- Pressure chamber and mounting base of a miniature gripper; 8 bar, 10,000 a year.
- Datum: centre of the joint face, z up, x along the 26 × 18 mm guide housing below.
- Guide housing: oval spigot 16.94 × 9.94, 2 high, long axis at −30°, with a 1 mm seal cord round it; 2 mm dowel at (3.8, 7), standing 2 up; M2 × 14 screws at (−6.7, −6) and (6.7, 6), needing 2.9 of thread below the joint.
- Piston: oval 15.8 × 8.8, same slant, 4.9 high: full size up to 3.6, 13.5 × 6.5 up to 4.6, then a 6 mm round hub; underside travels from z 2.7 to a stop at 6.1. It enters from below, its seal 0.25 proud of a 16 × 9 bore, in a groove from 0.8 to 2.8 above the underside. An outside sensor reads its magnets.
- Top: two M3 screws at x ±10, reaching 7.4, with 5 mm sleeves 2 deep. Overlong screws must do no harm.
- M3 air fittings on the right face or the top.
- Front: sensor bracket, upright on M2 screws at x −3.4, z 2 and 10; or turned, on x −3.4 and −10, z 10, its sensor then lying in a band 3.5 wide and 0.4 deep at z 5.1.

The sensor must see magnets through the wall, and the chamber must hold 8 bar, so I mill it from 7075 bar: no steel to screen the field, and no casting pores. Hard anodising and polishing give the seal its running face.

The bore is 11 deep, so its floor stops the piston: 6.1 + 4.9. For the first 2.9 it is 0.5 wider a side. The seal, 0.25 proud, passes the lower air inlets there without touching, and a 30° cone leads it in. A step 0.8 deep squeezes the 1 mm joint cord by 20%.

The top is 13.3 above the joint. The floor has a 1.5 radius, which leaves about 0.8 of wall to the room under the sleeve seats. The M3 mounting threads are blind and lie beside the bore, so a long screw bottoms in metal. The two top air ports are blind as well; milled windows join them to the chambers, beyond the seal's track.

CAD program (CadQuery, mm):

```python
"""Cylinder housing."""

from math import radians, tan
import cadquery as cq

BODY_L, BODY_W, BODY_H = 26, 18, 27
GUIDE_H = 13.7
CYLINDER_H = BODY_H - GUIDE_H
CORNER, EDGE, LEAD_IN = 0.4, 0.2, 0.3
PITCH = {2: 0.4, 2.5: 0.45, 3: 0.5, 4: 0.7}
DRILL_POINT = 140
RUN_OUT = 1.75  # pitches of drilled hole under a thread
TAP_LEAD = 1.5  # pitches at a thread's end that no screw can use
PILOT_D, PILOT_RUN_OUT = 1.8, 0.6  # drilled ahead of the reamer
MOUTH = 0.15  # chamfer on holes
BORE_L, BORE_W, BORE_DEPTH, BORE_ANGLE = 16, 9, 11, -30  # oval of 127 mm2 on the diagonal, polished to Ra 0.4 and greased
FLOOR_R = 1.5  # round the bore's floor; leaves a wall to the sleeve seats
RELIEF, RELIEF_DEPTH, RELIEF_ANGLE = 0.5, 2.9, 30  # wider mouth: the piston seal passes the air inlets untouched, and a cone leads it in
GLAND_W, GLAND_DEPTH = 1.2, 0.8  # step for the joint seal
BAND_Z, BAND_W, BAND_DEPTH, BAND_R = 5.1, 3.5, 0.4, 0.2
PORT_THREAD, PORT_DEPTH = 3, 3.5
PORT_A, PORT_B = (-3.6, 2.6), (-5.2, 10.1)  # y, z; A opens and B closes
PASSAGE_D, PASSAGE_A, PASSAGE_B = 1.2, 6.5, 8.5  # drilled on from the ports into the bore
BASE_PORT_A, BASE_PORT_B, BASE_PORT_DEPTH = (-8, 6.2), (2, 6.5), 2.8  # hose-free feed; both lie beside the bore, so that their plugs seat in blind threads
RISER_D, RISER_DEPTH = 1.5, 11.4  # from base port a down beside the bore
WINDOW_D, WINDOW_H = 7, 1
WINDOW_A, WINDOW_B = (-5.5, 4, 2.6), (0.2, 3, 10)  # join a to the bore's mouth and b to its floor, both beyond the seal's track
MOUNT_PITCH, MOUNT_THREAD = 20, 3
BASE_REACH = 7.4  # how deep the user's mounting screws may go
BASE_THREAD_DEPTH = BASE_REACH + TAP_LEAD * PITCH[MOUNT_THREAD]
SLEEVE_D, SLEEVE_DEPTH = 5, 2
REAM_ROOM_D, REAM_ROOM_DEPTH = 4.5, 2.5  # under the sleeve seats, which are reamed
TIE_AT = [(-6.7, -6), (6.7, 6)]  # housing screws
TIE_SEAT_D = 4.1
TIE_SEAT_DEPTH = 2.2
DOWEL_AT = (3.8, 7)
DOWEL_D = 2
DOWEL_OUT = 2
DOWEL_PLAY, DOWEL_ROOM = 0.01, 0.5  # driven into the steel, H7 on m6; a slip fit in the aluminium, with room over its end
SCREW, SCREW_CLEAR = 2, 2.2
BRACKET_X, BRACKET_Z = -3.4, 10  # upper screw
UPRIGHT_PITCH, TURNED_PITCH = 8, 6.6  # screw spacing with the bracket upright and turned
BRACKET_THREADS = [(BRACKET_X, BRACKET_Z), (BRACKET_X, BRACKET_Z - UPRIGHT_PITCH), (BRACKET_X - TURNED_PITCH, BRACKET_Z)]
BRACKET_THREAD_DEPTH = 3.2
MOUNT_X = (-MOUNT_PITCH / 2, MOUNT_PITCH / 2)
UP = (0, 0, 1)
DOWN = (0, 0, -1)
FRONT = (0, -1, 0)
RIGHT = (1, 0, 0)


def facing(way, tool, *points):
    """Copies of a hole's room, set at places on a face that looks that way."""
    return cq.Workplane().newObject([tool.val().moved(cq.Plane(point, normal=way).location) for point in points])


def point_length(d):
    return d / 2 / tan(radians(DRILL_POINT / 2))


def core_depth(thread, depth):
    return depth + RUN_OUT * PITCH[thread]


def turned(outline):
    """A solid of revolution about z, from (radius, z) points."""
    return cq.Workplane("XZ").polyline(outline).close().revolve(360, (0, 0), (0, 1))


def drilled(d, depth):
    """The room of a drilled blind hole, down from z = 0."""
    return turned([(0, 0), (0, -depth - point_length(d)), (d / 2, -depth), (d / 2, 0)])


def tapped(thread, depth):
    """The room of a chamfered, tapped blind hole, down from z = 0."""
    r, core, deep = thread / 2, thread - PITCH[thread], core_depth(thread, depth)
    return turned([(0, 0), (0, -deep - point_length(core)), (core / 2, -deep), (core / 2, -depth), (r, -depth), (r, -MOUTH), (r + MOUTH, 0)])


def reamed(d, depth):
    """The room of a chamfered, reamed blind hole, down from z = 0; it ends in a step."""
    r, deep = d / 2, depth + PILOT_RUN_OUT
    return turned([(0, 0), (0, -deep - point_length(PILOT_D)), (PILOT_D / 2, -deep), (PILOT_D / 2, -depth), (r, -depth), (r, -LEAD_IN), (r + LEAD_IN, 0)])


def oval(grow=0.0, z=0.0):
    """The bore's outline at height z, grown by so much a side."""
    return cq.Workplane("XY", origin=(0, 0, z)).slot2D(BORE_L + 2 * grow, BORE_W + 2 * grow, BORE_ANGLE)


housing = (
    cq.Workplane()
    .box(BODY_L, BODY_W, CYLINDER_H, centered=(True, True, False))
    .edges("|Z")
    .chamfer(CORNER)
    .faces("<Z or >Z")
    .edges()
    .chamfer(EDGE)
)

# Band in which the sensor lies when the bracket is turned; only the teachable type may lie so
band = (
    cq.Workplane("YZ")
    .center(-BODY_W / 2, BAND_Z)
    .rect(2 * BAND_DEPTH, BAND_W)
    .extrude(BODY_L, both=True)
    .edges("|X")
    .fillet(BAND_R)
)
housing = housing.cut(band)

# Oval bore, its wider mouth with the cone for the piston seal, and the step for the joint seal
housing = (
    housing.cut(oval().extrude(BORE_DEPTH).faces(">Z").edges().fillet(FLOOR_R))
    .cut(oval(RELIEF).extrude(RELIEF_DEPTH))
    .cut(oval(RELIEF, RELIEF_DEPTH).extrude(RELIEF / tan(radians(RELIEF_ANGLE)), taper=RELIEF_ANGLE))
    .cut(oval(RELIEF + GLAND_W).extrude(GLAND_DEPTH))
)
for z, grow in ((0, RELIEF + GLAND_W), (GLAND_DEPTH, RELIEF)):
    housing = housing.cut(oval(grow + MOUTH, z).extrude(MOUTH, taper=45))

# M3 air ports in the side, with their passages
for (y, z), reach in ((PORT_A, PASSAGE_A), (PORT_B, PASSAGE_B)):
    port = (BODY_L / 2, y, z)
    housing = housing.cut(facing(RIGHT, tapped(PORT_THREAD, PORT_DEPTH), port))
    housing = housing.cut(facing(RIGHT, drilled(PASSAGE_D, reach), port))

# M3 air ports in the base, each with a window into its chamber
housing = (
    housing.cut(facing(UP, tapped(PORT_THREAD, BASE_PORT_DEPTH), (*BASE_PORT_A, CYLINDER_H), (*BASE_PORT_B, CYLINDER_H)))
    .cut(facing(UP, drilled(RISER_D, RISER_DEPTH), (*BASE_PORT_A, CYLINDER_H)))
    .cut(cq.Workplane().pushPoints([WINDOW_A, WINDOW_B]).cylinder(WINDOW_H, WINDOW_D / 2))
)

# Base mounting, M3 under 5 mm sleeve seats, and the holes of housing screws and dowel
mounts = [(x, 0) for x in MOUNT_X]
housing = (
    housing.cut(facing(UP, tapped(MOUNT_THREAD, BASE_THREAD_DEPTH), *[(x, y, CYLINDER_H) for x, y in mounts]))
    .copyWorkplane(cq.Workplane("XY", origin=(0, 0, CYLINDER_H)))
    .pushPoints(mounts)
    .cskHole(SLEEVE_D, SLEEVE_D + 2 * MOUTH, 90, SLEEVE_DEPTH)
    .pushPoints(mounts)
    .hole(REAM_ROOM_D, REAM_ROOM_DEPTH)
    .pushPoints(TIE_AT)
    .cboreHole(SCREW_CLEAR, TIE_SEAT_D, TIE_SEAT_DEPTH)
    .cut(facing(DOWN, reamed(DOWEL_D + DOWEL_PLAY, DOWEL_OUT + DOWEL_ROOM), (*DOWEL_AT, 0)))
)

# M2 threads for the sensor bracket
housing = housing.cut(facing(FRONT, tapped(SCREW, BRACKET_THREAD_DEPTH), *[(x, -BODY_W / 2, z) for x, z in BRACKET_THREADS]))

result = housing
```
